- Turns the exhaust of a door-mounted fan away from whoever stands in front, and lets it out upward and downward.
- Positions in mm: x from the box's centre line, z up from the chamber plate, depth forward from the door's front face.
- Door: flat, with 3.4 holes for M3 screws at (x, z) = (-81.5, 92), (52.5, 110), (-81.5, 18) and (52.5, 36).
- Fan guard on the door: 119.5 square, 6 deep, centred on (-14.5, 63.5).
- Thumbscrews, heads 11 across, must stay within reach of fingers at (-102, 90), (-102, 30), (102, 90), (102, 10), (-73, 132), (0, 132) and (73, 132).
- A warning label 74 square goes on the front.
- Air: 0.008 m³/s; the fan gives 70 Pa at most.
- Depth available: 80.
- Only handling loads. 200 a year.

The air needs a wide, shallow passage that is open at both ends. One folded channel does this: 150 wide, 108 high and 26 deep, in 1.5 mm 5052-H32, cut by laser and bent on the press brake.

Beside the guard, each end leaves about 2,800 mm² open. At 0.008 m³/s the air leaves at 0.008/(2 x 0.0028) = 1.4 m/s. That is a velocity pressure of about 1.2 Pa, small against the fan's 70 Pa.

The 14 mm fixing flanges turn inward. Turned outward, the left one would reach x = -102 and lie under two thumbscrews. Inward, they stop 1.25 mm short of the guard. They are bent first, and the sides follow under a gooseneck punch.

All four screws lie within 26 mm of an open end, where a short hexagon key reaches them. The plain front is wide enough for the label.

CAD program (build123d, mm):

```python
"""Duct."""

from build123d import *

SHEET, THIN = 2, 1.5  # the inside radius of every bend is one thickness
M3_CLEAR = 3.4
DOOR_FAN = (-14.5, 63.5)
DUCT_WIDE, DUCT_DEEP, DUCT_FLANGE, DUCT_Z = 150, 26, 14, (10, 118)
DUCT_SCREWS = [(DOOR_FAN[0] + s * 67, z) for s, z in ((-1, 92), (1, 110), (-1, 18), (1, 36))]


def at_y(y):
    """A plane across y that faces the front; its coordinates are (x, z)."""
    return Plane.XZ.offset(-y)


def at_z(z):
    return Plane.XY.offset(z)


def folded(across, span, corners, thick=SHEET):
    """Sheet folded round the given outside corners, anticlockwise, over a span along the bends."""
    start, end = across(span[0]), across(span[1])
    points, here = [Vector(corner) for corner in corners], corners[0]
    with BuildPart() as sheet:
        with BuildSketch(start):
            with BuildLine():
                for before, corner, after in zip(points, points[1:], points[2:]):
                    leg = Line(here, corner + (before - corner).normalized() * 2 * thick)
                    here = corner + (after - corner).normalized() * 2 * thick
                    TangentArc(leg @ 1, here, tangent=leg % 1)
                Line(here, points[-1])
                offset(amount=thick, side=Side.LEFT)
            make_face()
        extrude(amount=span[1] - span[0], dir=end.origin - start.origin)
    return sheet.part


def punches(plane, centres, diameter, reach=SHEET):
    """Round holes through a sheet that has one face on the plane."""
    with BuildPart() as tools:
        with BuildSketch(plane), Locations(*centres):
            Circle(diameter / 2)
        extrude(amount=reach, both=True)
    return tools.part


left, right = DOOR_FAN[0] - DUCT_WIDE / 2, DOOR_FAN[0] + DUCT_WIDE / 2
with BuildPart() as duct:
    add(folded(at_z, DUCT_Z, [(left + DUCT_FLANGE, 0), (left, 0), (left, -DUCT_DEEP), (right, -DUCT_DEEP), (right, 0), (right - DUCT_FLANGE, 0)], THIN))
    add(punches(at_y(0), DUCT_SCREWS, M3_CLEAR), mode=Mode.SUBTRACT)

result = duct.part
```
